Two tubes telescope to reach the floor of a reagent bottle, and this piece joins them. It is fixed in the end of the inner tube, and the outer tube slides on it and must stay where it is set.

Datum: the inner tube's lower end. That tube is FEP, 6 mm outside and 5 mm inside. The outer one is FEP too, 7.6 mm outside and 6.6 mm inside. In the shallowest bottle the floor is 24 mm below the datum.

Reagent is sucked up through the middle; the inlet valve above has a 3 mm bore. The joint is often above the liquid, so a leak there would draw air into the dose. Gloved fingers set the depth with no more than 15 N.

It lives in concentrated nitric or hydrochloric acid or 30% peroxide at 15 to 40 °C, and may release no metals. 3,000 a year.

One end must hold for good and the other must slide without letting air in. PTFE does both in these reagents, and it slides easily on FEP. As it can't be melt moulded, the bush is turned, barbed end first.

The upper spigot is 8 mm long and 5.2 mm across, with a 5.5 mm barb that stretches the inner tube's 5 mm bore by a tenth. The tube's end rests on the shoulder below.

Sealing is left to one bead, 6.9 mm across in a 6.6 mm bore. Its crest is only 0.8 mm wide, because a longer tight length would add drag without sealing better. Ramps on both sides let the outer tube pass either way. Below the bead a 6.3 mm guide keeps the outer tube straight with 0.15 mm of play all round.

The 3 mm bore matches the valve's. The body ends 10 mm below the datum, well clear of the shallowest floor.

The model, in build123d:

```python
"""Bush."""

from build123d import *

HOSE_TIGHT, BEAD_TIGHT, BARB_TIGHT = 0.2, 0.3, 0.5  # how far the tubes give on the plain spigot, on the sliding bead and on the barb
BARB_L = 3.5
FILL_D = 6
FILL_WALL = 0.5
OUTER_D = 7.6
BUSH_L = 10
BUSH_SPIGOT = 8
BUSH_BORE = 3
NIPPLE_D, BARB_D = FILL_D - 2 * FILL_WALL + HOSE_TIGHT, FILL_D - 2 * FILL_WALL + BARB_TIGHT
BARB = [(NIPPLE_D, -BARB_L), (BARB_D, -BARB_L), (BARB_D, 0.3 - BARB_L), (4.4, 0)]  # from a nipple's tip
BUSH_D = OUTER_D - 2 * FILL_WALL + BEAD_TIGHT
BUSH = [(5.6, -BUSH_L), (BUSH_D - 0.6, 1 - BUSH_L), (BUSH_D - 0.6, -3), (BUSH_D, -1.8), (BUSH_D, -1), (BUSH_D - 0.6, 0), (NIPPLE_D, 0),
        *((d, BUSH_SPIGOT + z) for d, z in BARB)]


def section(points, plane=Plane.XZ):
    """A flat face through the points."""
    return plane * Face(Wire.make_polygon(points))


def spin(points, mode=Mode.ADD):
    """Revolves a closed contour of (diameter, height) about Z."""
    revolve(section([(d / 2, z) for d, z in points]), Axis.Z, mode=mode)


def solid(points):
    """Closes a contour on its axis."""
    return [(0, points[0][1]), *points, (0, points[-1][1])]


def rod(d, start, end, plane=Plane.XY, taper=0, mode=Mode.ADD):
    """A round bar or hole along the plane's normal; with taper it narrows toward its end."""
    disc = Face(Wire.make_circle(d / 2, plane.offset(start)))
    extrude(disc, abs(end - start), dir=plane.z_dir * (1 if end > start else -1), taper=taper, mode=mode)


with BuildPart() as p:
    spin(solid(BUSH))
    rod(BUSH_BORE, -BUSH_L, BUSH_SPIGOT, mode=Mode.SUBTRACT)

result = p.part
```
